- Pawl that stops a brace's forearm bar at a chosen angle.
- Datum: hinge axis for radii; the dial's outer face for heights, negative toward the arm.
- Two notched plates, at heights -5.5 to -4 and -12 to -10.5. Notches are 2.3 mm wide, with their floor at radius 25.85, straight flanks up to 29 and the plates' rim at 30.
- Forearm bar between them, at -9.5 to -6.5; its flat shoulder reaches radius 30.
- Dial: radius 30, from -4 to 0, relieved beyond radius 25.5 up to height -2.4.
- Thumb button above the dial, from height 0.2, moving 4.5 mm outward to free the pawl. Nothing may pass radius 40 when drawn.
- Load: 16 N m, which is about 570 N from the bar at 28 mm radius.
- Two a brace, 100 a year; exposed to sweat.

The pawl must reach both plates under the dial and still be pulled from above it, so it is a flat hook. Its nose starts at radius 26 and spans both plates with 0.5 mm to spare on each side. A spine from 30.5 to 35.5 rises past the dial's rim and 3.2 mm into the button.

Cut from 2 mm stainless steel 1.4542, it needs no machining. The bar pushes midway between the plates, whose middles are 6.5 mm apart, so the bending moment is about 285 × (3.25 - 0.75) = 710 N mm. On a section at least 6 mm deep and 2 thick that is under 180 MPa. Each plate's flank, 3 × 1.5 mm, sees about 64 MPa. Ageing at 480 °C to at least 40 HRC guards the edges against dents, which would make the pawl stick. So would rust: C45 doesn't withstand sweat, and the pawl has only 0.15 mm of play on each side in its notches. The aged stainless steel does, and its yield point of over 1100 MPa is ample for these stresses. The two plates are of C45, and rust in their notches would still hold the pawl, so their designer is asked for the same steel, aged alike, at the same 1.5 mm.

When drawn 4.5 mm the nose stands at 30.5, clear of the rim.

The model, in CadQuery:

```python
"""Stop pin. x outward from the pivot, y = 0 on the dial."""

import cadquery as cq

UPPER_T = 4  # the upper arm's bar, which with a spacer holds the two plates apart
PLATE_R = 30
PLATE_T = 1.5
SPACER_T = 1
INNER_FACE = -1  # inner plate's running face; this and the levels up to DIAL_TOP count from the forearm bar's inner face
OUTER_FACE = INNER_FACE + SPACER_T + UPPER_T
STOP_PIN_T, STOP_NOSE_R = 2, 26  # a flat pawl, 3 deep between the straight flanks of both plates' notches
STOP_SPINE, STOP_SEAT, STOP_OVER = (30.5, 35.5), 3.2, 0.5  # it reaches round the dial's rim into its button, and stands over the plates
DIAL_T = 4
DIAL_Z = OUTER_FACE + PLATE_T
DIAL_TOP = DIAL_Z + DIAL_T


STOP_Z = 0.2  # the thumb button runs with this play on the dial

(inner, outer), top = STOP_SPINE, STOP_Z + STOP_SEAT
nose, foot = STOP_OVER - DIAL_T, INNER_FACE - PLATE_T - STOP_OVER - DIAL_TOP
corners = [(STOP_NOSE_R, foot, 0.3), (PLATE_R + 2, foot, 2), (outer, nose - PLATE_T, 4), (outer, top, 0.3), (inner, top, 0.3), (inner, nose, 0.3),
           (STOP_NOSE_R, nose, 0.3)]
pin = (
    cq.Workplane("XY")
    .polyline([(x, y) for x, y, radius in corners])
    .close()
    .extrude(STOP_PIN_T)  # sheet of stainless steel 1.4542, aged at 480 °C to at least 40 HRC
)
for x, y, radius in corners:
    pin = pin.edges(cq.selectors.NearestToPointSelector((x, y, STOP_PIN_T / 2))).fillet(radius)

result = pin
```
